Design the floor of a carrier robot's nose. It carries electronics above and the front bumper's two guides below. x runs from the centre line, y rearward from the front skin's inner face.

The back wall's front face is at y 230. The front skin's lower edge is at z 440 between x ±395, and its corners rise to x ±472 at z 520, where horizontal side plates rest on this part.

Screw positions:
- computer, M6: x 65 and 235, y 127
- receiver, M6: x −242 and −158, y 127
- circuit board, pressed-in standoffs for 4.2 mm holes: x −130 and 20, y 82 and 172
- each bumper guide, M8: x ±276 and ±320, y 19 and 165

Switch leads enter through a 25 mm grommet at x −110, y 42. Someone may step on the bumper: 1.5 kN down at y −63, on one guide. Water that gets in must get out. 50 a year.

One trough does it: a flat floor 790 wide with a flange folded up at each side by about 46°, to follow the skin's cut corners. It is laser-cut S235, folded on the brake, then welded in and painted. The flanges end at z 520, right under the side plates, and the length of 230 fills the space from skin to back wall.

The step load sets the strength. About the middle of a guide's bolts, 1.5 kN × 155 mm = 233 N m, and over the 146 mm bolt spacing that is 1.6 kN. With half of the step load itself, the front two bolts pull with 2.3 kN. I use 3 mm sheet here, and the upturned sides stiffen the floor's ends.

The holes are 9 mm for M8 and 6.6 for M6, which leaves room to line up the units. Four 6 mm drains lie near the corners of the flat, at x ±372 and y 17 and 213, outside the electronics.

The model, in CadQuery:

```python
"""Chin. Floor of the nose; it carries the computer and the front bumper.

Here y runs from midway between the axles: the front skin's inner face, the brief's y 0, is at y -922. z runs from the ground."""

import math
import cadquery as cq

SHEET = 2
BEND = 3  # inside radius of the folds
HALF_FACE = 472
HALF_CHIN = 395
Y_FACE = -924
Y_BACK = -690
Y_TAIL = 1000
Z_SKIRT = 520
Z_CHIN = 440
CHIN_SHEET = 3
DRAIN, CHIN_DRAINS = 6, (744, 196)
SIDES = (1, -1)  # left, right
RAIL_X = 298
Y_BUMPERS = (-985, 1110)
HANGER_ATS = (95, Y_BUMPERS[1] - Y_TAIL + SHEET)  # front, rear
HANGER_SPAN = 120
HANGER_BOLTS = (44, HANGER_SPAN + 26)
NOSE_UNITS = {"computer": ((200, 120, 66), (150, -795), (170, 0)), "receiver": ((110, 80, 36), (-200, -795), (84, 0))}
BOARD_AT = (-55, -795)
BOARD_PITCH = (150, 90)
GROMMET_HOLE = 25
CHIN_LEAD = (-110, -880)


def corners_of(pitch, at=(0, 0)):
    return sorted({(at[0] + i * pitch[0] / 2, at[1] + j * pitch[1] / 2) for i in (-1, 1) for j in (-1, 1)})


top = (HALF_FACE - 2, Z_SKIRT - 2.1)
z_floor = Z_CHIN + CHIN_SHEET
slope = math.atan2(top[1] - Z_CHIN, top[0] - HALF_CHIN)
half_section = [
    (HALF_CHIN, Z_CHIN),
    top,
    (top[0] - CHIN_SHEET * math.sin(slope), top[1] + CHIN_SHEET * math.cos(slope)),
    (HALF_CHIN - CHIN_SHEET * math.tan(slope / 2), z_floor),
]
section = half_section + [(-x, z) for x, z in reversed(half_section)]

chin = (
    cq.Workplane("XZ", origin=(0, Y_FACE + SHEET, 0))
    .polyline(section)
    .close()
    .extrude(-(Y_BACK - Y_FACE - 2 * SHEET))
)
# the folds, inside and outside
chin = chin.edges("|Y").filter(lambda e: abs(e.Center().z - z_floor) < 1e-4).fillet(BEND)
chin = chin.edges("|Y").filter(lambda e: abs(e.Center().z - Z_CHIN) < 1e-4).fillet(BEND + CHIN_SHEET)

floor = cq.Workplane("XY", origin=(0, 0, z_floor))  # its holes
y_hanger = Y_BUMPERS[0] + HANGER_ATS[0] + HANGER_SPAN / 2
for places, d in (
    ([p for _, at, pitch in NOSE_UNITS.values() for p in corners_of(pitch, at)], 6.6),
    (corners_of(BOARD_PITCH, BOARD_AT), 4.2),
    ([CHIN_LEAD], GROMMET_HOLE),
    (corners_of(CHIN_DRAINS, (0, (Y_FACE + Y_BACK) / 2)), DRAIN),
    ([p for s in SIDES for p in corners_of(HANGER_BOLTS, (s * RAIL_X, y_hanger))], 9),
):
    chin = chin.copyWorkplane(floor).pushPoints(places).hole(d)

result = chin
```
